A servo motor stands upright through the deck of a robot's turret, and its upper end needs a cover. Positions are from the motor's axis, x forward; heights are above the deck.

- Motor: 130 mm square up to 45 high, then 109 round up to 75.
- Its two plugs reach 85 forward, at up to 43 high. Their cables leave downward, into the deck.
- Deck opening: x −74 to 106, y ±71.
- Six M5 threads in the deck at x −46, 15 and 76, y ±84.
- A foam gasket lies under the hood, held to 2 mm by spacers at the screws.
- The robot's arm swings over one side: stay below 100 high.
- Oil mist, dust and knocks from hands; IP54; flame-retardant material.
- It comes off for service.
- 300 a year.

For 300 hoods a year I choose vacuum forming in flame-retardant ABS: one raised tool is enough, where an injection mould would cost far more.

The hood is 194 × 154 mm at its foot and 84 high. On its spacers the inside stands 83.7 above the deck, 8.7 over the motor. Beside the top of the square body about 7 mm remain. The front wall stands some 20 mm ahead of the plugs, because the hood has to cover the deck opening as well.

Forming asks for soft shapes. The sides lean in by 3° so that the hood leaves its tool, the upright corners have 26 mm radii and the top edge 16, so the sheet thins less there.

It thins all the same. The hood has about 2.2 times the area of its 220 × 180 mm footprint, so a 3 mm sheet would leave some 1.4 mm on average, 0.6 short of the 2 mm that the sides need to take the knocks, and the sides would keep even less, because the sheet meets the tool's top first and stays thick there. So the sheet is 5 mm thick. It leaves about 2.3 on average, and the model has that as an even wall, flange included. The sheet is blown into a bubble before the tool rises, so that top and sides share the stretch. The first hood is sawn through: its sides must have kept 2 mm. Top and flange may stay thicker than the model has them. Even at the sheet's full 5 mm the top stands only 89 above the deck, and the M5 × 12 screws still have 5 mm of thread in it.

A flat flange, 13 mm wide all round, presses on the foam and carries six 5.5 mm holes. It is trimmed on the mill and drilled in a jig.

The model, in CadQuery:

```python
"""Motor hood. x = 0 lies 104 ahead of the motor's axis, and z = 0 is the flange's underside, 2 above the deck."""

import cadquery as cq

CLEARANCE = {3: 3.4, 4: 4.5, 5: 5.5, 6: 6.6, 8: 9, 10: 11, 12: 13.5, 16: 17.5}


def grid(us, vs):
    return [(u, v) for u in us for v in vs]


def span(limits):
    return limits[1] - limits[0]


def middle(limits):
    return (limits[0] + limits[1]) / 2


COVER_1_X, COVER_1_WIDTH, COVER_1_HEIGHT, COVER_1_FLANGE, COVER_1_T = (-186, 8), 154, 84, 13, 2.3  # the wall is what forming leaves of a 5 mm sheet, on average
COVER_1_SCREWS = grid((-150, -89, -28), (-84, 84))

HOOD_CORNER, HOOD_EDGE, HOOD_DRAFT = 26, 16, 3
HOOD_FLANGE = (span(COVER_1_X) + 2 * COVER_1_FLANGE, COVER_1_WIDTH + 2 * COVER_1_FLANGE)


def hood(inset):
    """The formed hood over the motor; with inset, the tool that it is drawn over."""
    size = (span(COVER_1_X) - 2 * inset, COVER_1_WIDTH - 2 * inset)
    outline = cq.Sketch().rect(*size).vertices().fillet(HOOD_CORNER - inset)
    return (
        cq.Workplane("XY", origin=(middle(COVER_1_X), 0, 0))
        .placeSketch(outline)
        .extrude(COVER_1_HEIGHT - inset, taper=HOOD_DRAFT)
        .faces(">Z")
        .edges()
        .fillet(HOOD_EDGE - inset)
    )


flange = (
    cq.Workplane("XY", origin=(middle(COVER_1_X), 0, 0))
    .rect(*HOOD_FLANGE)
    .extrude(COVER_1_T)
    .edges("|Z")
    .fillet(HOOD_CORNER + COVER_1_FLANGE)
)

holes = (
    cq.Workplane("XY", origin=(0, 0, -0.5))
    .pushPoints(COVER_1_SCREWS)
    .circle(CLEARANCE[5] / 2)
    .extrude(COVER_1_T + 1)
)

cover = hood(0).union(flange).cut(hood(COVER_1_T)).cut(holes)

result = cover
```
